A plastic service cap closes a robot joint, and this part keeps dust and splashes out between them.

- The housing is a cylinder, 152 mm outside and 144 mm inside, cut off by a plane tilted 19° from square.
- The cap follows the same cut. Its wall is 2.5 mm thick and flush with the housing's outside.
- Posts in the cap stop it 1.35 mm from the housing's rim, measured square to the cut. They reach out to 72.9 mm from the cylinder's axis.
- Four M3 screws hold the cap, which must not bow between them.
- The part should stay with the cap when it is opened, and not show from outside.
- Surfaces are painted; the target is IP54.
- Each robot has two such joints, so 120 are needed a year.

A soft seal suits a thin plastic cap on four screws, since a firm one would bow it between them. I choose closed-cell foam, which does not soak up splashes, with adhesive on one side so that it stays on the cap.

Foam 2 mm thick is squeezed to the 1.35 mm gap, about a third. That takes up unevenness in paint and print, and the cap's posts prevent anyone from crushing it further.

The tilted cut turns the round rim into an ellipse, so the ring is 160.2 × 151.5 mm outside. Its edge lies 0.25 mm inside the surface where it sticks to the cap, but the tilt brings it up to 0.2 mm proud at the high side of the housing's rim. As drawn it misses the brief: cap and housing are flush, so the foam shows all round in the open 1.35 mm gap. Before it is made, the cap must get a lip that covers the gap from outside, 1 mm thick, 0.5 mm clear of the housing and reaching 1 mm past its rim; the cap then stands 1.5 mm proud there. Only behind that lip will the foam lie out of sight, with room for its proud edge; without the lip it stays in view. The band is 2.5 mm wide, like the cap's wall, and just clears the posts.

Laser cutting from sheet needs no tool at 120 a year.

The model, in build123d:

```python
"""Large gasket."""

import math
from functools import cache
from build123d import *

class Sizes:
    """A named set of sizes."""

    def __init__(self, **sizes):
        self.__dict__.update(sizes)


SEAM = 2  # between a housing and the link that it turns
WIDE = Sizes(name="Large", d=150, bore=140, depth=12, rim=8, n=20, m=4, screw=12, inset=6, band=11, stretch=1.8)
GEAR_32 = Sizes(size=32, d=147, length=65.5, flange=11, pcd=132, n=12, m=5, screw=25, body=115, depth=32.5, rise=25, bore=36, shaft=44, out_d=97, out_pcd=72, out_n=12, out_m=5, out_screw=16,
                in_d=54, in_pcd=45, in_m=4, in_screw=20, in_well=8, rated=137, peak=333, momentary=647, tilting=580, grams=(3060, 900, 400))
SHAFT_PROUD = 1
MOTOR_115 = Sizes(d=115, stack=25, coil=6.5, gap_d=87, bore=72, rim=2.8, slots=24, poles=28, lead=2.6, torque=4.3, rpm=2000, grams=(549, 370, 367))
MAGNET_OVER = 2
COIL_ROOM = (2, 1.5)
ROTOR_STOP = 1.5
BIG = Sizes(name="Large", shaft=25, flats=23.4, bearing="6805", bearing_d=37, ring_d=28.8, groove=23.9, clip=(4.4, 3, 4.2), disc=(39.6, 25.5, 0.5, 1.3, 110), discs=2, facing=(44, 36), shim=35,
            tube=20, guide="6704", guide_d=27, guide_ring=22.4, star=26, spokes=6, posts=39,
            board=47, bushing=22, branch_socket=32, tube_socket=25, motor_socket=32, signal_socket=41, brake_socket=41, trunk_row=(-6, -1, 9.5), motor_row=3.5, drop=52.5, wire=3.2)
END_WALL = 8.5
SEAL = Sizes(over=1, section=4, w=4, depth=5.5, wall=0.8, press=0.2, grip=0.3)  # larger than the reducer by over; press and grip are on the diameter
CAP_WALL = 2.5
GASKET = Sizes(t=2, gap=1.35, inset=0.25)  # closed-cell foam under each cap, squeezed by a third; the cap's wells set the gap


class Joint(Sizes):
    """One size of joint. z runs along its axis from the branch's centre line toward the cap, x along the branch."""

    def __init__(self, **sizes):
        super().__init__(**sizes)
        gear, motor = self.gear, self.motor
        self.end_z = SEAM - self.out
        self.face_z = self.face - self.out  # the reducer's output face
        self.seat_z = self.face_z + gear.rise  # its flange
        self.shelf_z = self.seat_z + self.shell_flange  # the housing's tapped shelf
        self.input_z = self.face_z - SHAFT_PROUD + gear.length
        self.stack_z = self.seat_z + gear.depth + COIL_ROOM[0] + motor.coil
        self.hub_z = self.stack_z + motor.stack + MAGNET_OVER + ROTOR_STOP
        self.wall_z = self.stack_z + motor.stack + motor.coil + COIL_ROOM[1]
        self.back_z = self.wall_z + END_WALL
        self.skirt_bore, self.seal_d = gear.d + 0.6, gear.d + SEAL.over
        self.collar_d = self.seal_d - 2 * SEAL.section
        self.thread = gear.screw - gear.flange - self.shell_flange + 1
        self.shelf_t = self.thread + 3
        self.lead_r = (motor.d / 2 - motor.rim + motor.gap_d / 2 + 1.3) / 2  # the middle of the coils


LARGE = Joint(name="Large", d=152, wall=4, out=86, reach=90, blend=3, rim=78.5, slope=19, top=91, crown=12, screws=(45, 135, 225, 315), branch=WIDE, output=WIDE,
              gear=GEAR_32, motor=MOTOR_115, rear=BIG, face=6, shell_flange=4, sleeve=121, shell=121, lead_hole=14)


def oval(a, b):
    """Four arcs that follow an ellipse with these half axes."""
    if a - b < 0.01:
        return Face(Wire.make_circle(a))
    chord = math.hypot(a, b)
    tight = (chord**2 - (a - b) * chord) / (2 * a)
    x, y = a - tight + tight * b / chord, tight * a / chord
    ends = [(x, -y), (a, 0), (x, y), (0, b), (-x, y), (-a, 0), (-x, -y), (0, -b), (x, -y)]
    return Face(Wire([Edge.make_three_point_arc(*ends[k:k + 3]) for k in range(0, 8, 2)]))


@cache
def make_gasket(j):
    r, stretch = j.d / 2 - GASKET.inset, 1 / math.cos(math.radians(j.slope))
    with BuildPart() as gasket:
        with BuildSketch():
            add(oval(r * stretch, r))
            add(oval((r - CAP_WALL) * stretch, r - CAP_WALL), mode=Mode.SUBTRACT)
        extrude(amount=GASKET.t)
    return gasket.part


result = make_gasket(LARGE)
```
